We need the fixed block of a hand-guided parallelogram arm, 50 a year, for dry labs. Datum: lower pivot, mid-thickness; X forward, Y toward the support, Z up.

- 10 mm pivot pins along Y at Z 0 and 100. Bars 30 deep and 20 thick swing 45 degrees each way on them. The lower bar runs on rearward; the upper ends 15 behind its pin.
- Support: flat plane at Y 44, four M8 at X -14 ±8, Z 58 ±22. Nothing may pass it.
- Brake on the lower pin: piston 28.46 across on the support side; on the other a pressed plate, 28.05 across, 3.2 thick, its face at Y -10.8.
- Stop dowel 8 x 40 with a 20 mm sleeve, 22 long, at X 14.6, Z 50.
- Locking plunger M10 x 1 at X -20.2, Z -4.5.
- Guard plates 25.4 x 1.9 at X ±27.25, rising to Z 112; guard hinge, 5 mm dowel, at X -10.5, Z 124.

Worst load: 4.55 kN on the lower pin, 4.35 kN on the plunger.

The pins must be held on both sides of the bars, so this is a fork. It is mild steel, because pressed pins and a fine thread under 4.35 kN sit in thin cheeks.

The block is 60 x 40 x 160 mm, or 64 mm thick with its pad, sawn from bar and milled. A 22 mm slot leaves 1 mm beside each bar and cheeks of 9 mm. It is open at the front over the full height, so a cutter reaches it from there. It runs right through up to Z 59 for the raised tail, with 8 mm corners. Above that, a web at the rear joins the cheeks.

The piston bore goes through the far cheek, and the brake plate's 3 mm seat is cut through that same bore. It leaves 6 mm of near cheek for the pin. Pad and bores are cut while the block is solid, the slot last.

The pad stands 24 mm off, so the 16 mm deep M8 threads end inside it. Grooves 2.5 mm wide and 2 mm deep guide the guard plates.

The model, in CadQuery:

```python
"""Base block. Origin on A, the lower pivot, at mid-thickness; B is the upper pivot. A fork that opens forward: the lower bar passes right through, the upper bar ends in it."""

import math
import cadquery as cq

PIVOT_SPACING = 100
SWING = 45  # degrees each way from level
LEAD_IN = 0.5  # chamfer on bores, forks and pin ends
BLOCK_WIDTH = 60
BLOCK_END = 30  # from each pivot to its end of the block
BLOCK_HEIGHT = PIVOT_SPACING + 2 * BLOCK_END
PIVOTS = (0, PIVOT_SPACING)
BASE_THICK = 40
BASE_SLOT = 22  # the bars swing in a slot
FORK_DEPTH = 31  # from the front face, over the whole height
HUB_DEPTH, HUB_FLOOR = 47, 73  # from this height above A a deeper slot runs out through the top, for the raised bar and the hood
TAIL_WINDOW = 59  # up to this height above A the slot runs right through; the tail stays clear of it while the buffer gives
CORNER = 8  # inside corners of deep pockets
STAND_OFF = 24  # the mounting pad on the far face: nothing reaches its plane, so the support may be a flat plate of any size
PAD_WIDTH, PAD_LENGTH, PAD_AT = 32, 60, 58  # flush with the rear face, its middle PAD_AT above A
MOUNT_PATTERN, MOUNT_THREAD, MOUNT_DEPTH = (16, 44), 8, 16  # four M8 that end inside the pad; 8.8 screws grip with 200 N m
PAD_X, MOUNT_FACE = (PAD_WIDTH - BLOCK_WIDTH) / 2, BASE_THICK / 2 + STAND_OFF
GROOVE_LIP, GROOVE_WIDTH, GROOVE_SPAN, GROOVE_END = 1.5, 2.5, 26, 121  # in both cheeks, behind the front and the rear face; open below
REAR_CHANNEL, REAR_CHANNEL_END = 4.5, 123  # the rear shutter rises in it
SHUTTER_X = BLOCK_WIDTH / 2 - GROOVE_LIP - GROOVE_WIDTH / 2
HOOD_KNUCKLE = 6
HOOD_HINGE = (HOOD_KNUCKLE + 0.5 + BLOCK_WIDTH / 2 - HUB_DEPTH, BLOCK_END - HOOD_KNUCKLE)  # from B
HOOD_PIN_LENGTH = 35
BAR_DEPTH = 30
DOWEL_PRESS = 4.98
PIN_D = 10
PLATE_SEAT_D = 28
PLATE_SEAT = 3
PISTON_BORE = 28.5
PARK_AT, PARK_DROP, PARK_THREAD = 20.2, 4.5, 10  # behind and below A, in the far cheek, between the piston and the shutter's groove; fine pitch
BUFFER_D = 20
STOP_PIN_PRESS = 7.98
STOP_PIN_DEPTH = 36.5  # from the far face, blind in the near cheek
PITCH = {5: 0.8, 6: 1, 8: 1.25, 10: 1}
TAP_DRILL = {5: 4.2, 6: 5, 8: 6.8, 10: 9}
TAP_RUN_OUT = 2  # pitches of drilled hole below a blind thread
NEAR, FAR = (0, -1, 0), (0, 1, 0)
MOUNT_HOLES = [(PAD_X + i * MOUNT_PATTERN[0] / 2, PAD_AT + k * MOUNT_PATTERN[1] / 2) for i, k in ((-1, -1), (1, -1), (1, 1), (-1, 1))]
SIN, COS = math.sin(math.radians(SWING)), math.cos(math.radians(SWING))
STOP_X, STOP_Z = (PIVOT_SPACING * COS - BAR_DEPTH - BUFFER_D) / 2 / SIN, PIVOT_SPACING / 2


def facing(origin, normal):
    return cq.Plane(origin=origin, xDir=(1, 0, 0), normal=normal)


def bore(body, plane, d, depth, lead=LEAD_IN):
    """A hole with a chamfered mouth, into the body."""
    body = body.cut(cq.Workplane(plane).circle(d / 2).extrude(-depth))
    if lead:
        mouth = cq.Solid.makeCone(d / 2 + lead, d / 2, lead, plane.origin, plane.zDir * -1)
        body = body.cut(cq.Workplane(obj=mouth))
    return body


def tapped(body, plane, d, depth):
    body = bore(body, plane, d, depth, 0)
    return bore(body, plane, TAP_DRILL[d], depth + TAP_RUN_OUT * PITCH[d], 0)


def cross_bore(body, x, z, d, thick):
    """A pivot hole along Y, chamfered on both faces."""
    for way in (NEAR, FAR):
        body = bore(body, facing((x, way[1] * thick / 2, z), way), d, thick)
    return body


def fork_mouth(x, way, width):
    """The section of the chamfers on both lips of a slot in the face at x; way points out of that face."""
    lip, root = width / 2 + LEAD_IN, x - way * LEAD_IN
    return (
        cq.Workplane("XY", origin=(0, 0, -BLOCK_END))
        .polyline([(x, -lip), (x, lip), (root, width / 2), (root, -width / 2)])
        .close()
    )


def pocket(x, middle, depth):
    """A slot with round corners, as high as the block, from x along X; middle is its mid-height above A."""
    return (
        cq.Workplane("YZ", origin=(x, 0, middle))
        .rect(BASE_SLOT, BLOCK_HEIGHT)
        .extrude(depth)
        .edges("|X")
        .fillet(CORNER)
    )


half, far = BLOCK_WIDTH / 2, BASE_THICK / 2
part = cq.Workplane("XY", origin=(0, 0, PIVOT_SPACING / 2)).box(BLOCK_WIDTH, BASE_THICK, BLOCK_HEIGHT)
part = part.union(
    cq.Workplane("XY", origin=(PAD_X, far, PAD_AT)).box(PAD_WIDTH, STAND_OFF, PAD_LENGTH, centered=(True, False, True))
)
for x, z in MOUNT_HOLES:
    part = tapped(part, facing((x, MOUNT_FACE, z), FAR), MOUNT_THREAD, MOUNT_DEPTH)
for z in PIVOTS:
    part = cross_bore(part, 0, z, PIN_D, BASE_THICK)
part = bore(part, facing((0, far, 0), FAR), PISTON_BORE, far)
part = bore(part, facing((0, 0, 0), FAR), PLATE_SEAT_D, BASE_SLOT / 2 + PLATE_SEAT, 0)
part = bore(part, facing((STOP_X, far, STOP_Z), FAR), STOP_PIN_PRESS, STOP_PIN_DEPTH)
part = bore(part, facing((HOOD_HINGE[0], far, PIVOT_SPACING + HOOD_HINGE[1]), FAR), DOWEL_PRESS, HOOD_PIN_LENGTH)
part = bore(part, facing((-PARK_AT, far, -PARK_DROP), FAR), PARK_THREAD, far, 0)
part = (
    part.cut(cq.Workplane("XY", origin=(half, 0, PIVOT_SPACING / 2)).box(2 * FORK_DEPTH, BASE_SLOT, BLOCK_HEIGHT))
    .cut(pocket(half, HUB_FLOOR + BLOCK_HEIGHT / 2, -HUB_DEPTH))
    .cut(pocket(half, TAIL_WINDOW - BLOCK_HEIGHT / 2, -BLOCK_WIDTH))
    .cut(pocket(-half, REAR_CHANNEL_END - BLOCK_HEIGHT / 2, REAR_CHANNEL))
)
for x in (SHUTTER_X, -SHUTTER_X):
    part = part.cut(
        cq.Workplane("YZ", origin=(x, 0, GROOVE_END - BLOCK_HEIGHT))
        .slot2D(2 * BLOCK_HEIGHT, GROOVE_SPAN, 90)
        .extrude(GROOVE_WIDTH / 2, both=True)
    )
part = part.cut(fork_mouth(half, 1, BASE_SLOT).extrude(BLOCK_HEIGHT))

result = part
```
